This plate is the underside of a spraying drone's hub. Positions are from the hub's vertical axis, with x toward the nose and 0° along x.

- Eight 20 mm square arms lie on top, at 22.5° and every 45° from there. Each has M4 bolts at radii 62 and 100.
- Full thrust lifts each arm by 32 N at radius 625. The arm then presses down with about 440 N at its inner bolt.
- A core on top and a circuit board below share M3 screws at radius 47.5, on the four diagonals.
- Plugs reaching 36 mm from the axis pass through the middle.
- Two leg sockets bolt underneath with M4 screws at (0, ±65.9) and (±7, ±93.9). They reach y = ±102.
- Cable grommets for 12 mm holes sit at radius 78, at ±45°.
- A seal presses on the underside from radius 52 to 55.5.
- Water must drain from between the arms, outside the core.
- 20 a year.

The plate is flat and full of holes, so I laser-cut it from 2.5 mm 6061, deburr it and anodise it black against the wet.

The outline is an octagon, 216 mm across its flats. Its rounded corners lie along the arms and reach radius 116, which leaves metal beyond the outer bolts. The flats face the leg sockets and still cover them.

An 86 mm hole lets the plugs through and leaves 2.8 mm to the screw holes at radius 47.5. The sealing ring outside those screws stays unbroken.

Of the eight gaps between arms, two hold leg sockets and two hold cable grommets. The other four get 38 mm windows at radius 80, which drain the space between the arms. The windows start at radius 61, clear of the seal.

The model, in CadQuery:

```python
"""Lower hub plate."""

import math
import cadquery as cq


def sin(degrees):
    return math.sin(math.radians(degrees))


def cos(degrees):
    return math.cos(math.radians(degrees))


def polar(radius, degrees):
    return radius * cos(degrees), radius * sin(degrees)


M3_CLEAR, M4_CLEAR = 3.4, 4.5
PLATE_T = 2.5  # hub and motor plates, 6061
ROTORS = 8
ARM_ANGLES = [360 / ROTORS * (k + 0.5) for k in range(ROTORS)]
ARM_Z = 460
ARM_W = 20
ROOT_BOLTS = (62, 100)
ARM_BOTTOM = ARM_Z - ARM_W / 2
HUB_BOTTOM = ARM_BOTTOM - PLATE_T
LOWER_FLATS = 216
HUB_WELL = 86  # the arms' leads turn up and down through it
HUB_WINDOW_D, HUB_WINDOW_R = 38, 80  # they drain the lower plate, outside the core
CORE_SCREW_R = 47.5
HUB_WAY_D = 12
HUB_WAYS = [polar(78, a) for a in (45, -45)]  # pump leads, sensor lead
DIAGONALS = (45, 135, 225, 315)
CORE_SCREWS = [polar(CORE_SCREW_R, a) for a in DIAGONALS]  # they also carry the distribution board
SKID_Y = 245
FOAM_D = 26
SKID_Z = FOAM_D / 2
LEG_LEAN = 20
LEG_SPAN = (HUB_BOTTOM - SKID_Z) / cos(LEG_LEAN)  # along the leg, from the skid's axis to the hub plate
LEG_TOP_Y = SKID_Y - LEG_SPAN * sin(LEG_LEAN)
SOCKET_SCREWS = [(0, -21), (7, 7), (-7, 7)]
ROOT_HOLES = [polar(r, a) for a in ARM_ANGLES for r in ROOT_BOLTS]

plate = (
    cq.Workplane("XY")
    .polygon(ROTORS, LOWER_FLATS / cos(180 / ROTORS))
    .extrude(PLATE_T)
    .rotate((0, 0, 0), (0, 0, 1), ARM_ANGLES[0])
    .edges("|Z")
    .fillet(12)
    .faces(">Z")
    .workplane(origin=(0, 0, 0))
    .hole(HUB_WELL)
    .pushPoints([polar(HUB_WINDOW_R, a) for a in (0, 135, 180, 225)])
    .hole(HUB_WINDOW_D)
    .pushPoints(HUB_WAYS)
    .hole(HUB_WAY_D)
    .pushPoints(ROOT_HOLES + [(x, side * (LEG_TOP_Y + y)) for x, y in SOCKET_SCREWS for side in (1, -1)])
    .hole(M4_CLEAR)
    .pushPoints(CORE_SCREWS)
    .hole(M3_CLEAR)
)

result = plate
```
